Inside the middle of a rover's front axle, a block has to hold two flanged bronze bushes in line for the upright yaw pin. The axle is a square aluminium tube, 76 mm outside with 3 mm walls, whose bore may be as small as 68.8 mm; the bushes are 38 mm outside, enter through the top and bottom walls, and reach 26 mm in from the tube's outer faces. If one front wheel takes the whole axle load, the pin tilts the block sideways with up to 420 N m, and both drives together add 120 N m fore and aft. The block must slide in from the tube's end and be secured from the rear side. Yearly need: three.

Two bushes on one pin must share an axis, so the block has a single bore right through, left at 37 mm and finished to 38 mm in one go with the tube's holes. The bushes are then pressed in from both ends.

The section is 68.4 mm square, so it passes the tightest tube. Corners are cut back 3 mm to miss the tube's inner corners, and one end has a 1 mm lead-in. Four M6 screws pull the block against the rear wall, which is its datum; the bore is placed 35 mm from that face, on the centre of a tube that is 70 mm inside. In the tightest tube the centre is only 34.4 mm from it, and the block also lies 0.6 mm too high; holes set out about the tube's centre would miss by as much, with just 0.3 mm round the screws and 0.5 mm left to bore away in the bushes' holes. The tube's designer is therefore asked to set them out from its inner faces: the bushes' holes 35 mm from the rear one, and the screws' 11 and 59 mm above the bottom one.

The screws stand 27 mm to each side and 24 mm above and below the axis, a 36 mm radius. By themselves they would take the 420 N m with 420 / (4 × 0.036) = 2.9 kN across each, which an M6 bears in shear but doesn't hold by friction: a stainless one's 6 kN of preload at 0.2 gives 1.2 kN. If the tube had 38.5 mm holes, which merely clear the bushes, the block would rock until these met the edges, 0.2 mm away. So the block's bore is left at 37 mm, the tube's designer is asked for 37 mm holes too, and all are bored out to 38 mm together once the block is screwed in; the tube's walls then take the moment, with 420 / 0.073 = 5.8 kN on each, or 50 MPa on 38 × 3 mm. The bore's ends are chamfered 1.1 mm, of which the boring leaves 0.6 mm to lead the bushes in. Threads 11 mm deep end well clear of the bore.

At 74 mm long, the block leaves 7 mm beyond the screws' thread edges. It is milled from 6061 on all six sides.

The model, in CadQuery:

```python
"""Pivot block. Holds both bushes inside the front axle tube"""

import math
import cadquery as cq

PITCH = {3: 0.5, 4: 0.7, 5: 0.8, 6: 1, 8: 1.25, 16: 2}
LEAD_IN = 0.6
TUBE = 76
TUBE_T = 3
PLUG_FIT, PLUG_CORNER, PLUG_LEAD_IN = 68.4, 3, 1  # passes the smallest tube as extruded, 68.8 inside
PLUG_DATUM = TUBE / 2 - TUBE_T  # the screws draw the block against the tube's rear wall; it only rests on the bottom one
PLUG_SHIFT = PLUG_DATUM - PLUG_FIT / 2
SIDE_TAP = 11
BUSH_OD = 38
BORE_STOCK = 1  # left in the bore's diameter; block and tube are bored out to the bushes' size together, once screwed
PIVOT_BLOCK_L, PIVOT_SCREW_Y, PIVOT_SCREW_Z = 74, 27, 24


def turned(*outline):
    """A body of revolution about z, from (radius, z) corners."""
    return cq.Workplane("XZ").polyline(outline).close().revolve(360, (0, 0, 0), (0, 1, 0))


def tap_drill(d):
    return {3: 2.5, 4: 3.3, 5: 4.2, 6: 5, 8: 6.8}[d]


def drilled_depth(d, depth):
    return depth + 3 * PITCH[d]


def tapped(d, depth):
    """The room of a blind tapped hole below z = 0, with its drilled end."""
    r, end = tap_drill(d) / 2, drilled_depth(d, depth)
    return turned((0, 0), (0, -end - r * math.tan(math.radians(20))), (r, -end), (r, -depth), (d / 2, -depth), (d / 2, 0))


PIVOT_HOLES = [(i * PIVOT_SCREW_Y, j * PIVOT_SCREW_Z) for i in (-1, 1) for j in (-1, 1)]

low, high = -PLUG_DATUM, PLUG_FIT - PLUG_DATUM
r, c = (BUSH_OD - BORE_STOCK) / 2, LEAD_IN + BORE_STOCK / 2  # the boring leaves the bushes their lead-in

# Its side toward +x meets the tube's rear wall, the datum; its side toward -z is the block's underside
block = (
    cq.Workplane("XZ")
    .center(PLUG_SHIFT, -PLUG_SHIFT)
    .rect(PLUG_FIT, PLUG_FIT)
    .extrude(PIVOT_BLOCK_L / 2, both=True)
    .edges("|Y")
    .chamfer(PLUG_CORNER)
    .faces("<Y")
    .edges()
    .chamfer(PLUG_LEAD_IN)
)
bore = turned((0, low), (r + c, low), (r, low + c), (r, high - c), (r + c, high), (0, high))

tap = tapped(6, SIDE_TAP).val()
taps = (
    cq.Workplane("YZ", origin=(PLUG_DATUM, 0, 0))
    .pushPoints(PIVOT_HOLES)
    .eachpoint(lambda at: tap.moved(at), useLocalCoordinates=True)
)

result = block.cut(bore).cut(taps)
```
